This is the upper half of a robotic finger's inner segment. It joins an ABS lower half, 14.4 mm round, at a flat seam. The seam is the datum, and the outer hinge axis lies 15.5 mm above it.

- Two 1.5 mm pins cross the seam, 4.4 mm either side of centre, and stand 3 mm out of the lower half.
- The fingertip segment has cheeks 10 mm apart and folds 90° forward. Straight, it rests on this part's top face, behind the hinge.
- A 3 mm sleeve runs through the hinge.
- A 0.7 mm line comes up a 1.6 mm passage in the lower half, which meets the seam 2.55 mm left of centre and 3.4 mm forward. The line takes one full turn round the sleeve, 2.25 mm left of centre.
- A return spring, 3 mm wide and 4.4 mm across, sits on the sleeve 1.75 mm right of centre. One leg points down 9.4 mm, 2 mm behind the axis.

The line pulls up to 42 N. A 7.2 N backward push acts 28 mm beyond the hinge. Twenty a year.

The line and spring share one sleeve and must never touch. I give the line a lane 1.8 mm wide and the spring a bay 3.6 mm wide, with a 1.3 mm wall between. The sleeve passes through both walls of the lane, so the turn of line cannot slip off sideways. A close hood round it keeps slack line in place.

The tongue is 9.5 mm wide, 0.25 mm clear of each cheek. Its journal is drilled to 3.1 mm. A 1.6 mm passage slopes from the seam to the sleeve, so the line runs straight.

At the seam the push gives 7.2 x 43.5 = 313 N mm. On the 14.4 mm round face that is about 1 MPa, which glue holds; the pins locate the halves. I print it in ABS, to expand like the lower half, standing on the seam.

CAD program (CadQuery, mm):

```python
"""Finger shank.

Its origin is the lower hinge, the knuckle, 15.5 mm below the seam: x to the right as seen from the front, -y forward, z up.
The tendon is the line; it takes a first turn round a pulley in the knuckle.
"""

import math
import cadquery as cq

PLAY = 0.3  # between printed faces that pass each other
CHEEK_PLAY = 0.25
LEAD_IN = 0.3
DOWEL_HOLE = 1.6
DOWEL_L = 6
DOWEL_X = 4.4
R, GAP, INNER = 7.2, 5, 31
SIDE = -1  # where the tendon runs along x
SEAM_Z, SEAM_BREAK = 15.5, 0.2  # cross seam between the two sections of an inner finger segment
EAR_R = 3.4
LIP_DROP = 1.1
SLEEVE_D = 3
JOURNAL_D = 3.1
TENDON_D = 0.7
TENDON_HOLE = 1.6
KNUCKLE_ARM, MIDDLE_ARM = 5, (SLEEVE_D + TENDON_D) / 2  # levers of the tendon about the lower and the outer hinge
PULLEY_W, PULLEY_GROOVE, PULLEY_X, PULLEY_PLAY = 2.3, 1.5, 2.25, 0.15
MID_STRAND_X = PULLEY_X + (PULLEY_GROOVE - TENDON_D) / 2  # the tendon between its two turns
PULLEY_SLOT, TENDON_LANE, PARTITION = PULLEY_W + 2 * PULLEY_PLAY, PULLEY_GROOVE + 2 * PULLEY_PLAY, 0.9
HOOD_R, HOOD_Y = MIDDLE_ARM + TENDON_D / 2 + PLAY, 0.5  # shell over the turn in the outer joint, and where it ends
OUTER_SPRING_WIRE = 0.35
SPRING_R = 2
SPRING_FOOT = 9.4
SPRING_HALF, SPRING_ROOM = 1.8, 2.6  # half width and radius of the room for a coil
SPRING_X = SPRING_HALF + PARTITION + PULLEY_SLOT / 2 - PULLEY_X


def hinge_plane(x):
    """Workplane in y and z at x, with its origin on the axis of the outer hinge."""
    return cq.Workplane("YZ", origin=(x, 0, INNER))


tongue = GAP - CHEEK_PLAY
recess = math.sqrt(R ** 2 - GAP ** 2) - CHEEK_PLAY + 0.4
bay = -SIDE * SPRING_X - SPRING_HALF
lane = SIDE * PULLEY_X - TENDON_LANE / 2

part = (
    cq.Workplane("XY", origin=(0, 0, SEAM_Z))
    .circle(R)
    .extrude(INNER - SEAM_Z)
    .faces("<Z")
    .edges()
    .chamfer(SEAM_BREAK)
)

# for the cheeks of the outer segment
for x in (tongue, -R - 1):
    flat = (
        hinge_plane(x)
        .moveTo(0, -recess)
        .threePointArc((recess, 0), (0, recess))
        .lineTo(-R, recess)
        .lineTo(-R, -recess)
        .close()
        .extrude(R + 1 - tongue)
    )
    part = part.cut(flat)

lip = (
    hinge_plane(-R)
    .polyline([(-EAR_R, 0), (-R - 0.5, 1), (-R - 0.5, -LIP_DROP)])
    .close()
    .extrude(2 * R)
)
part = part.cut(lip)

# A tongue with a lead-in on both faces.
ear = (
    hinge_plane(-tongue)
    .moveTo(-EAR_R, -LIP_DROP)
    .lineTo(EAR_R, -LIP_DROP)
    .lineTo(EAR_R, 0)
    .threePointArc((0, EAR_R), (-EAR_R, 0))
    .close()
    .extrude(2 * tongue)
    .faces("<X or >X")
    .edges("not |Y")
    .chamfer(LEAD_IN)
)
part = part.union(ear)

# Room for the spring, with a pocket below the pivot for its fixed leg and a funnel at the pocket's mouth.
wall = SPRING_R + OUTER_SPRING_WIRE / 2
front, floor = wall - 1.2, -SPRING_FOOT - 1
spring_room = (
    hinge_plane(bay)
    .polyline([
        (-R, R),
        (-R, 0),
        (-SPRING_ROOM, 0),
        (-SPRING_ROOM, -SPRING_ROOM),
        (front - 0.8, -SPRING_ROOM),
        (front, -SPRING_ROOM - 1.2),
        (front, floor),
        (wall, floor),
        (wall, -SPRING_ROOM),
        (SPRING_ROOM, -SPRING_ROOM),
        (SPRING_ROOM, 0),
        (R, 0),
        (R, R),
    ])
    .close()
    .extrude(2 * SPRING_HALF)
)
part = part.cut(spring_room)

# The sleeve runs through both walls of the tendon's lane, so the turn on it cannot come off.
hood = hinge_plane(lane).circle(HOOD_R).extrude(TENDON_LANE)
slit = (  # the tendon lies here when the outer joint is shut
    hinge_plane(lane)
    .polyline([
        (-R, R),
        (-R, -LIP_DROP),
        (0, -HOOD_R - PLAY),
        (0, 0),
        (HOOD_Y, 0),
        (HOOD_Y, R),
    ])
    .close()
    .extrude(TENDON_LANE)
)
part = part.cut(hood).cut(slit)

tendon_plane = cq.Plane(
    origin=(SIDE * (MID_STRAND_X - 0.1), -KNUCKLE_ARM, 0),
    xDir=(1, 0, 0),
    normal=(0, KNUCKLE_ARM - MIDDLE_ARM, INNER),
)
part = part.cut(cq.Workplane(tendon_plane).circle(TENDON_HOLE / 2).extrude(INNER - LIP_DROP))

journal = (
    cq.Workplane("XY", origin=(tongue, 0, INNER))
    .polyline([
        (0, 0),
        (0, JOURNAL_D / 2 + LEAD_IN),
        (-LEAD_IN, JOURNAL_D / 2),
        (-2 * GAP, JOURNAL_D / 2),
        (-2 * GAP, 0),
    ])
    .close()
    .revolve(360, (0, 0), (1, 0))
)
part = part.cut(journal)

# Dowel holes with their drill points.
depth = DOWEL_L / 2 + 0.5
for x in (-DOWEL_X, DOWEL_X):
    dowel_hole = (
        cq.Workplane("XZ", origin=(x, 0, SEAM_Z))
        .polyline([
            (0, 0),
            (DOWEL_HOLE / 2, 0),
            (DOWEL_HOLE / 2, depth),
            (DOWEL_HOLE / 20, depth + 0.27 * DOWEL_HOLE),
            (0, depth + 0.27 * DOWEL_HOLE),
        ])
        .close()
        .revolve(360, (0, 0), (0, 1))
    )
    part = part.cut(dowel_hole)

result = part
```
